One end of a generator's exhaust silencer must be shut gas-tight. The silencer's body is a steel cylinder of 605.4 mm bore and 2.3 mm wall, and the closure sits about 8 mm inside its end; the gas behind it is at 0.06 bar and heats the metal to about 400 °C. Outlet and drain are at the other end, 25 mm of insulation covers this one, and 100 are made a year.

Nothing passes through this end, so a plain flat disc will do if it can bear the pressure. In 3.04 mm steel the stress is 0.75 p r² / t² = 44 MPa with a rigid edge and 1.24 p r² / t² = 74 MPa with a free one. The welded edge lies between the two, which mild steel can bear at 400 °C.

A dished head would be stiffer, but needs a former or a bought pressing for a load this small. The disc is laser cut and set 8 mm in, which leaves a corner for a fillet weld all round. At the full 605.4 of the bore it would have no play to enter a rolled body, so its diameter is 1 mm less, 604.4; the weld closes the gap of 0.5 mm. Heat-resisting paint follows the welding.

CAD program (OpenSCAD, mm):

```openscad
// Silencer rear head, centred on the origin with its axis along x; the end of the body lies at x = 8.

$fn = 360;

SKIN = 2.28;  // wall of the silencer's body
SHEET = 3.04;
SILENCER_D = 610;
SILENCER_BORE = SILENCER_D - 2 * SKIN;
PLAY = 1;  // on the diameter, to enter the rolled body; the weld closes it

rotate([0, 90, 0])
    cylinder(h = SHEET, d = SILENCER_BORE - PLAY, center = true);
```
